Three motor leads, each 1.6 mm thick, drop through an 8 mm hole in a drone motor's metal base and the plate under it, 4 mm and 2 mm thick, and their insulation must not chafe on either edge. Hot coils lie 1.3 mm above the base, whose hole is centred 12.5 mm from the motor's axis, beside a collar of 7 mm radius. The piece goes in from the coil side before the stator is fitted and should need no glue; 4,000 a year.

Heat from the coils rules out ordinary soft plastics, so this is silicone, injection moulded.

The body is 8.4 mm across at the flange for an 8 mm hole, and holds by its own squeeze through the base. Further down it narrows to 7.6 mm. The tip therefore enters easily, and it lines the plate as well. The whole bush is 7.8 mm long. Less the flange, that is 1 mm more than the 6 mm of base and plate, so the tip stands 1 mm out of the plate's underside, and still 0.5 mm if the bush rises to the coils. Without that 1 mm it would end flush, or up to 0.5 mm inside the plate, and a lead pulled aside could rub on the plate's lower edge.

The flange is 0.8 mm thick and leaves 0.5 mm under the coils. Once the stator is on, the bush can rise no further than that, so it cannot work out. At 9.5 mm across, the flange clears the collar by 0.75 mm.

Three leads side by side with a little air between them take 5 mm. The bore is 6.2 mm, and it tapers slightly so that the core pin draws out.

CAD program (CadQuery, mm):

```python
"""Lead bush. Lines the hole in base and motor plate that the three leads pass through. Drawn upside down: the flange's coil side lies on z = 0, and the tip points up."""

import math
import cadquery as cq

PLATE_T = 2
DRAFT = 1
BUSH_GRIP = 0.4
LEAD_BUSH_D, LEAD_BUSH_FLANGE, LEAD_BUSH_BORE = 9.5, 0.8, 6.2
LEAD_BUSH_TIP = 1  # stands out of the plate, and keeps the leads off its lower edge even if the bush rises to the coils
BASE_T = 4
BASE_VENT_D = 8
LEAN = math.tan(math.radians(DRAFT))

seat, top = (BASE_VENT_D + BUSH_GRIP) / 2, LEAD_BUSH_FLANGE + BASE_T + PLATE_T + LEAD_BUSH_TIP

# half section (radius, z), revolved about z
result = (
    cq.Workplane("XZ")
    .polyline([
        (LEAD_BUSH_BORE / 2, 0),
        (LEAD_BUSH_D / 2, 0),
        (LEAD_BUSH_D / 2, LEAD_BUSH_FLANGE),
        (seat, LEAD_BUSH_FLANGE),
        (seat - BASE_T * LEAN, LEAD_BUSH_FLANGE + BASE_T),
        (seat - 0.4, top),
        (LEAD_BUSH_BORE / 2 - top * LEAN, top),
    ])
    .close()
    .revolve(360, (0, 0, 0), (0, 1, 0))
)
```
